This upright wall closes one side of an impact crusher's base and carries one end of a swinging crushing face; 200 are needed a year. With y from the foot's front edge and z from its underside, it stands on the foot at z 25, meets a flange at z 630 and runs from y 25 to the back wall's outer face at y 1985. The rotor shaft is lowered to y 850, z 645, and a closing plate 388 wide, its lower corners rounded to 17 mm, fills the opening below it from z 413 up. An 80 mm axle at y 1790, z 530 may load the wall with 125 kN, and wear plates inside need M20 bolts at (250, 300), (433, 110), (433, 560), (770, 300), (930, 300), (850, 110), (1250, 110), (1400, 110), (1300, 560), (1640, 110), (1640, 560) and (1850, 320).

The wall has to hold an axle, let a shaft in from above and take bolts, so one flat plate does it: 20 mm S355, laser-cut and welded into the base.

The worst load is at the axle. If the plate took all 125 kN alone, the bearing pressure would be 125,000 / (80 x 20) = 78 MPa, well under the 345 MPa yield of S355 at this thickness. The 80 mm hole is bored through both walls together after welding, because welding would pull separately finished holes out of line.

The shaft opening is 394 mm wide and goes down to z 410. That leaves 3 mm round the closing plate. The opening's lower corners have a 20 mm radius, so that the notch doesn't start a crack there.

The twelve bolt holes are 22 mm, which gives M20 bolts 2 mm of play for welding error.

The part in OpenSCAD (millimetres):

```openscad
// Base side, drawn lying flat: x here is the crusher's y, y is its z, and the thickness runs along z.

$fn = 96;

WALL = 20;
AXIS_Y = 850;
AXIS_Z = 645;
REAR_IN = 1965;  // inner face of the rear walls
REAR_OUT = REAR_IN + WALL;
CLEAR_20 = 22;
FOOT_T = 25;
FLANGE_T = 15;
BASE_TOP = AXIS_Z - FLANGE_T;
SIDE_FRONT = 25;
NOTCH = 197;
NOTCH_R = 20;
SHELF_TOP = 410;
BASE_TILES = [
    [178, 610, FOOT_T, AXIS_Z, [[433, 560], [250, 300], [433, 110]]],
    [610, 1090, FOOT_T, AXIS_Z, [[770, 300], [930, 300], [AXIS_Y, 110]]],
    [1090, 1510, FOOT_T, AXIS_Z, [[1250, 110], [1400, 110], [1300, 560]]],
    [1510, 1932, FOOT_T, AXIS_Z, [[1640, 110], [1640, 560], [1850, 320]]],
];
THIRD_AXLE = [1790, 530];
AXLE_D = 80;

front = AXIS_Y - NOTCH;
rear = AXIS_Y + NOTCH;

module shape() {
    // round only the inner corners of the notch
    offset(r = -NOTCH_R) offset(delta = NOTCH_R)
        polygon([
            [SIDE_FRONT, FOOT_T], [REAR_OUT, FOOT_T],
            [REAR_OUT, BASE_TOP], [rear, BASE_TOP],
            [rear, SHELF_TOP], [front, SHELF_TOP],
            [front, BASE_TOP], [SIDE_FRONT, BASE_TOP],
        ]);
}

module drilled(places, d) {
    for (p = places)
        translate(p) circle(d = d);
}

linear_extrude(WALL)
    difference() {
        shape();
        for (tile = BASE_TILES)
            drilled(tile[4], CLEAR_20);
        drilled([THIRD_AXLE], AXLE_D);
    }
```
